- Carries one half of a drone's spray boom on two tubes that run fore and aft between the landing legs.
- Datum: the axis of the upper tube. Both tubes are 14 mm outside. The lower one is 34 mm away, down and outward at 20 degrees from the vertical.
- The boom runs level and outward from the datum's height. The socket at its root seats 31.9 mm outboard of the datum. It has a slot 20.1 mm wide and 3 mm deep to stop it turning, and a central M5 screw that reaches 8 mm past its face.
- On the inboard side a separate cap closes round both tubes. Its M5 screw passes midway between them and reaches 9 mm beyond the plane of their axes.
- A 20 N push from any side at the boom's end, 715 mm from the socket's face, makes 14 N m.
- Rain and crop spray.
- 200 a year.

The boom's 14 N m would turn a clamp on a single tube, so the mount bears on both. Up or down, they share it as a couple. The point midway between them lies 26 mm inboard of the socket's face, so the lever is 741 mm: 20 x 0.741 / 0.034 = 436 N on each.

The profile is the same all the way through, so it is milled from 6061 plate. Two half bores of 14 mm have 4 mm of metal round them. The inboard face stops 0.4 mm short of the tubes' axes, which leaves the cap room to close on them.

From the upper tube the body runs out to a flat seat 22 mm high. The seat is cut 20 degrees off the tubes' plane, so the boom leaves level although the legs lean. The thickness is 20 mm and fits the socket's 20.1 mm slot, which keeps the boom from turning on its single screw.

Two M5 threads, 10.5 mm deep, take the boom's screw and the cap's. Both are drilled in a jig and masked when the piece is anodised.

The model, in CadQuery:

```python
"""Boom mount. The origin is on the upper tube's axis; z runs from the lower tube to the upper, 20 degrees off the true vertical."""

import math
import cadquery as cq

SKID_X = 321
SKID_Z = 15
SPLAY = 20
BRACE_D = 14
BRACE_Z = 218
BRACE_PITCH = 34
MOUNT_W, MOUNT_R, MOUNT_FACE, MOUNT_SPLIT, MOUNT_TAP = 20, 11, 279, 0.4, 10.5
TAN = math.tan(math.radians(SPLAY))


def leg_x(z):
    return SKID_X - (z - SKID_Z) * TAN


def polar(r, angle, across=0):
    a = math.radians(angle)
    return r * math.cos(a) - across * math.sin(a), r * math.sin(a) + across * math.cos(a)


def tangent(centre, radius, point, side):
    """Where a line from the point touches the circle."""
    dx, dy = point[0] - centre[0], point[1] - centre[1]
    x, y = polar(radius, math.degrees(math.atan2(dy, dx) + side * math.acos(radius / math.hypot(dx, dy))))
    return centre[0] + x, centre[1] + y


BOOM_Z = BRACE_Z
reach = MOUNT_FACE - leg_x(BOOM_Z)
seat_x, seat_z = polar(reach, -SPLAY)
boom_x, boom_z = polar(1, -SPLAY)
MOUNT_SEAT = cq.Plane(origin=(seat_x, 0, seat_z), xDir=(0, 1, 0), normal=(boom_x, 0, boom_z))  # the face for the boom's socket, z along the boom
SPLIT_FACE = cq.Plane(origin=(MOUNT_SPLIT, 0, -BRACE_PITCH / 2), xDir=(0, 1, 0), normal=(-1, 0, 0))

seat_low = polar(reach, -SPLAY, -MOUNT_R)
seat_high = polar(reach, -SPLAY, MOUNT_R)
split_h = math.sqrt(MOUNT_R**2 - MOUNT_SPLIT**2)  # height of the round ends at the split
arc_x, arc_z = polar(MOUNT_R, -65)

# Across the two braces
part = (
    cq.Workplane("XZ")
    .moveTo(MOUNT_SPLIT, split_h)
    .threePointArc(polar(MOUNT_R, 80), polar(MOUNT_R, 90 - SPLAY))
    .lineTo(*seat_high)
    .lineTo(*seat_low)
    .lineTo(*tangent((0, -BRACE_PITCH), MOUNT_R, seat_low, -1))
    .threePointArc((arc_x, arc_z - BRACE_PITCH), (MOUNT_SPLIT, -BRACE_PITCH - split_h))
    .close()
    .extrude(MOUNT_W / 2, both=True)
)
braces = (
    cq.Workplane("XZ")
    .pushPoints([(0, 0), (0, -BRACE_PITCH)])
    .circle(BRACE_D / 2)
    .extrude(MOUNT_W, both=True)
)
part = part.cut(braces)

for plane in (MOUNT_SEAT, SPLIT_FACE):
    part = (
        part.copyWorkplane(cq.Workplane(plane))
        .pushPoints([(0, 0)])
        .cboreHole(2 * 2.1, 2 * 2.5, MOUNT_TAP, MOUNT_TAP + 1.8)  # M5
    )

result = part
```
